Two of these carry a turnstile's mechanism inside its head, so 1,000 are needed a year. Take the point where the rotor's shaft axis crosses the outside of the head's sloping front, which faces forward and down at 45°, with y up the slope and depth square to it. The front is 2.5 mm sheet from y = 97 down to −136, with a 150 mm rotor opening round that point. The cabinet's vertical rear sheet has its inner face 230 mm behind the point, measured level. A 6 mm mechanism plate, from y = 82 down to −150, must rest with its underside 92 mm deep. It is lowered in from above and held by M6 bolts at y = 55 and −135, in two rows 135 mm either side of the shaft. A 400 N load down on the arm, 430 mm in front of the plate's centre, reaches the two supports together.

Each support takes half of 400 × 0.43 = 172 N m. Over bolts 190 mm apart, that is about 450 N per bolt.

I fold an angle from 4 mm 304, which welds directly to the stainless head. The bolt stands 20 mm out from the web. Counting 40 mm of flange width, bending is 450 × 20 / 107 = about 85 MPa. In 1.5 mm sheet it would be about 600 MPa.

The web reaches from the sloping front to the rear sheet, with a cut corner that lies flat on the latter, so the load goes into both. The 40 mm flange lies under the plate, which rests on it while the bolts go in. At 45° the plate would slide down the flange, and on one corner bolt it would still swing, so it is held by hand until two bolts are in. Two 8.75 mm holes take clinch nuts, because nobody can hold a loose nut under there. The web also has two 30 mm holes.

The part in CadQuery (millimetres):

```python
"""Support.

y and z start where the shaft axis crosses the outside of the front; z points out of it, so depth is -z.
x starts at the web's outer face, 24 mm from the bolts.
"""

from math import radians, sin, sqrt
import cadquery as cq

HEAD = 300
SHEET, HEAD_SHEET = 1.5, 2.5
LEAN = 45
HUB_DOWN = 97
PLATE_W = -92
PLATE_Y = (-150, 82)
SUPPORT = 4
SUPPORT_FLANGE = 40
BOLT_Y = (-135, 55)
AXIS_Y = -HEAD + HUB_DOWN * sin(radians(LEAN))

low, top = PLATE_Y
fold = PLATE_W + 2 * SUPPORT
wall = (AXIS_Y + SHEET) * sqrt(2)  # y + z of the back's inner face

flange = (
    cq.Workplane("XZ", origin=(0, top, 0))
    .moveTo(0, fold + 1)
    .lineTo(0, fold)
    .tangentArcPoint((2 * SUPPORT, PLATE_W), relative=False)
    .lineTo(SUPPORT_FLANGE, PLATE_W)
    .lineTo(SUPPORT_FLANGE, PLATE_W + SUPPORT)
    .lineTo(2 * SUPPORT, PLATE_W + SUPPORT)
    .tangentArcPoint((SUPPORT, fold), relative=False)
    .lineTo(SUPPORT, fold + 1)
    .close()
    .extrude(top - low)
)

web = (
    cq.Workplane("YZ")
    .polyline([
        (HUB_DOWN - 3, -HEAD_SHEET),
        (-134, -HEAD_SHEET),
        (wall - fold - 20, fold + 20),
        (wall - fold, fold),
        (top, fold),
    ])
    .close()
    .pushPoints([(-90, -38), (-20, -38)])
    .circle(15)
    .extrude(SUPPORT)
)

bolts = (
    cq.Workplane("XY", origin=(0, 0, PLATE_W))
    .pushPoints([(SUPPORT_FLANGE / 2 + SUPPORT, y) for y in BOLT_Y])
    .circle(8.75 / 2)
    .extrude(SUPPORT)
)

result = flange.union(web).cut(bolts)
```
